Every arm of a spraying aircraft ends in an open tube, 35 mm outside and 32 mm inside, that has to be shut against spray and carry a navigation lamp facing outward. The lamp's body is 21.8 mm in diameter and 12 mm deep, behind a 26 mm flange, and its 2 mm lead comes from inside the tube; with the tube's end face as datum, the first 10 mm inside are free. There is no load beyond knocks in handling, and 900 are needed a year.

The cap is a plug with a hole for the lamp. I mill it from 6061-T6, which stands knocks when the arm is folded on rough ground, and anodise it with the bonding faces masked.

A spigot 31.8 mm in diameter and 10 mm long goes into the tube with 0.2 mm of play for adhesive. Its end is chamfered, so that it enters without scraping the adhesive off. Outside, a barrel of 35 mm continues the tube for 8 mm, and a 5 mm thick hexagonal head, 38 mm across flats with well-rounded corners, ends it.

A 22 mm bore runs right through. It takes the lamp's body with 0.2 mm of play and lets the lead in from behind. The head's face is wider than the lamp's 26 mm flange, so the flange is bonded all round and seals the bore.

The model, in CadQuery:

```python
"""End cap. z = 0 on the tube's end; it carries the navigation lamp."""

import math

import cadquery as cq

TUBE_D, TUBE_WALL = 35, 1.5
LEAD_IN = 0.5
END_CAP_AF, END_CAP_T, END_CAP_BARREL, END_CAP_SPIGOT, LAMP_D = 38, 13, 8, 10, 22

SPIGOT_FIT = TUBE_D - 2 * TUBE_WALL - 0.2

head = (
    cq.Workplane("XY", origin=(0, 0, END_CAP_BARREL))
    .polygon(6, END_CAP_AF / math.cos(math.pi / 6))
    .extrude(END_CAP_T - END_CAP_BARREL)
    .edges("|Z")
    .fillet(END_CAP_BARREL)
)
barrel = cq.Workplane("XY").circle(TUBE_D / 2).extrude(END_CAP_BARREL)
spigot = (
    cq.Workplane("XY")
    .circle(SPIGOT_FIT / 2)
    .extrude(-END_CAP_SPIGOT)
    .faces("<Z")
    .edges()
    .chamfer(LEAD_IN)
)

result = (
    head.union(barrel)
    .union(spigot)
    .faces(">Z")
    .workplane(origin=(0, 0, END_CAP_T))
    .hole(LAMP_D)
)
```
